We need the moving half of a folding arm joint for a cargo drone, 240 a year, used outdoors. Measure from the centre of the joint's flat faces, x outward along the arm. The fixed half offers a face 74 wide and 78 high, and a tongue 28 high over its bush flanges, with a vertical 12 mm pin at x -12, y -49.5. The arm must fold 133 degrees about it and stop against the fixed half's side at y -37. On left arms, half of the lot, two screw heads on that side, 7 across and 4 high at x -36, 19 above and below the axis, stop it at 121 degrees. An arm tube of 63.5 starts at x 30 and has two 5.2 cross holes at x 108, 12 above and below the axis; the next piece on it begins at x 198. A vertical barrel, 14 across and 30 long, sits at x 30, y 51; its M8 rod pulls 5 kN toward the fixed half and swings 90 degrees outward. An M10 x 1 spring plunger goes at x 6.1, y -55.4, from above or below. Rotor thrust bends the joint with up to 390 N m, and leads run through the middle, in a plastic guide 58.6 across that is glued into the moving half from x 0.5 to 29.5.

The part joins a tube, a pin and a latch that all pull in different places, so I mill it from one 7075-T6 block, from six sides. The hard alloy suits threads and stop faces that are worked at each folding.

Two ears, 7.85 thick and 28.3 apart, straddle the tongue. At 5 kN each ear bears 2,500 / (12 x 7.85) = 27 MPa on the pin. A flat heel on the ears, 12.5 from the pin's axis, meets the fixed half's side at 133 degrees. Both ears are tapped M10 x 1, so one part serves plungers from above and below.

The tube is bonded 90 deep in a 63.9 bore, which leaves 0.2 all round for glue. Four M5 screws through the side walls pin it without crossing the bore. The barrel's lug has an 8.6 slot, open outward, through which the rod swings. Windows in all four sides of the sleeve take out weight.

The part in CadQuery (millimetres):

```python
"""Hinge sleeve."""

import math
import cadquery as cq

TUBE_SEAT = 63.9
CROSS_BOLT_Z = (-12, 12)
TUBE_IN_SLEEVE = 90
HINGE_W, HINGE_H, HINGE_BEVEL = 74, 78, (24, 15)
SLEEVE_L = 120
CABLE_BORE = 59
SLEEVE_BOLT_X = 108
SLEEVE_WINDOWS = (35, 78)
PIN_X, PIN_Y, PIN_D, KNUCKLE_R = -12, -49.5, 12, 12
EAR_GAP = 28.3
EAR_H = 44
FOLD = 133                          # where the ears' heel meets the fixed half's side
HEEL, HEEL_L = -PIN_Y - HINGE_W / 2, 24
LINK_X, LINK_Y, LINK_SLOT = 30, 51, 8.6
BARREL_D, BARREL_L, LUG_R, LUG_FILLET = 14, 30, 12, 6
STOW_R, STOW_ANGLE = 19, -18        # the spring plunger, in an ear, holds the folded arm


def sin(angle):
    return math.sin(math.radians(angle))


def cos(angle):
    return math.cos(math.radians(angle))


def polar(r, angle, about=(0, 0)):
    return about[0] + r * cos(angle), about[1] + r * sin(angle)


def outline(corners):
    """A sketch through corners (u, v) or (u, v, radius)."""
    points = [c[:2] for c in corners]
    sketch = cq.Sketch().polygon([*points, points[0]])
    for c in corners:
        if len(c) > 2:
            sketch = sketch.vertices(cq.selectors.NearestToPointSelector((c[0], c[1], 0))).fillet(c[2]).reset()
    return sketch


def both_sides(half):
    """Corners of a right half, followed by their mirror images."""
    return [*half, *[(-c[0], *c[1:]) for c in half[::-1] if c[0]]]


def window(u0, u1, v0, v1, radius):
    return outline([(u0, v0, radius), (u1, v0, radius), (u1, v1, radius), (u0, v1, radius)])


def lead_in(spot, way, d, size=0.5):
    """The cone that eases the mouth of a hole that opens toward way."""
    return cq.Solid.makeCone(d / 2 + size, d / 2, size, cq.Vector(*spot), cq.Vector(*way) * -1)


def hinge_section():
    w, h, (by, bz) = HINGE_W / 2, HINGE_H / 2, HINGE_BEVEL
    return outline(both_sides([(w - by, -h, 14), (w, bz - h), (w, h - bz), (w - by, h, 14)]))


STOW_AT = polar(STOW_R, STOW_ANGLE, (PIN_X, PIN_Y))

w, pin, normal = HINGE_W / 2, (PIN_X, PIN_Y), FOLD + 90
heel = polar(HEEL_L, normal + 90, polar(HEEL, normal, pin))
back = (PIN_X - KNUCKLE_R, PIN_Y + (HEEL + KNUCKLE_R * cos(normal)) / sin(normal))
ear = [(0, 2 - w), (0, PIN_Y + KNUCKLE_R), (back[0], PIN_Y + KNUCKLE_R, KNUCKLE_R - 0.1), (*back, 11), (*heel, 3), (44, -w, 12), (54, -w), (54, 2 - w)]
lug = [(LINK_X + x, *c) for x, *c in both_sides([(LUG_R + 8, w - 2), (LUG_R + 8, w), (LUG_R, w, LUG_FILLET), (LUG_R, LINK_Y + LUG_R, 10)])]

sleeve = cq.Workplane("YZ").placeSketch(hinge_section()).extrude(SLEEVE_L).faces(">X").chamfer(2)
for z in (-EAR_H / 2, EAR_GAP / 2):
    sleeve = sleeve.union(cq.Workplane("XY", origin=(0, 0, z)).placeSketch(outline(ear)).extrude((EAR_H - EAR_GAP) / 2))
sleeve = sleeve.union(cq.Workplane("XY", origin=(0, 0, -BARREL_L / 2)).placeSketch(outline(lug)).extrude(BARREL_L))
sleeve = sleeve.cut(
    cq.Workplane("XZ", origin=(0, LINK_Y + 20, 0))
    .placeSketch(window(10, LINK_X + 4, -LINK_SLOT / 2, LINK_SLOT / 2, LINK_SLOT / 2 - 0.1))
    .extrude(28)
)

# The bore for an arm tube, with its lead-in, and the cable way behind its shoulder
mouth = cq.Workplane("YZ", origin=(SLEEVE_L, 0, 0))
sleeve = (
    sleeve.cut(mouth.circle(TUBE_SEAT / 2).extrude(-TUBE_IN_SLEEVE))
    .cut(mouth.circle(CABLE_BORE / 2).extrude(-SLEEVE_L))
    .cut(lead_in((SLEEVE_L, 0, 0), (1, 0, 0), TUBE_SEAT))
)

for x in SLEEVE_WINDOWS:  # above and below
    sleeve = sleeve.cut(
        cq.Workplane("XY", origin=(0, 0, -HINGE_H)).placeSketch(window(x - 19, x + 19, -15.5, 15.5, 6)).extrude(2 * HINGE_H)
    )
sleeve = sleeve.cut(  # and in the sides
    cq.Workplane("XZ", origin=(0, HINGE_W, 0))
    .placeSketch(window(SLEEVE_WINDOWS[1] - 21, SLEEVE_WINDOWS[1] + 21, -19, 19, 6))
    .extrude(2 * HINGE_W)
)

ears = cq.Workplane("XY", origin=(0, 0, -EAR_H / 2))
barrel = cq.Workplane("XY", origin=(0, 0, -BARREL_L / 2))
sleeve = sleeve.cut(ears.pushPoints([pin]).circle(PIN_D / 2).extrude(EAR_H))
sleeve = sleeve.cut(barrel.pushPoints([(LINK_X, LINK_Y)]).circle(BARREL_D / 2).extrude(BARREL_L))
for way in (1, -1):
    sleeve = sleeve.cut(lead_in((*pin, way * EAR_H / 2), (0, 0, way), PIN_D))
    sleeve = sleeve.cut(lead_in((LINK_X, LINK_Y, way * BARREL_L / 2), (0, 0, way), BARREL_D))
sleeve = sleeve.cut(ears.pushPoints([STOW_AT]).circle(10 / 2).extrude(EAR_H))  # M10 x 1, in both ears
sleeve = sleeve.cut(  # four short screws pin the tube, and leave its bore to the leads
    cq.Workplane("XZ", origin=(0, w, 0))
    .pushPoints([(SLEEVE_BOLT_X, z) for z in CROSS_BOLT_Z])
    .circle(5 / 2)
    .extrude(HINGE_W)
)

result = sleeve
```
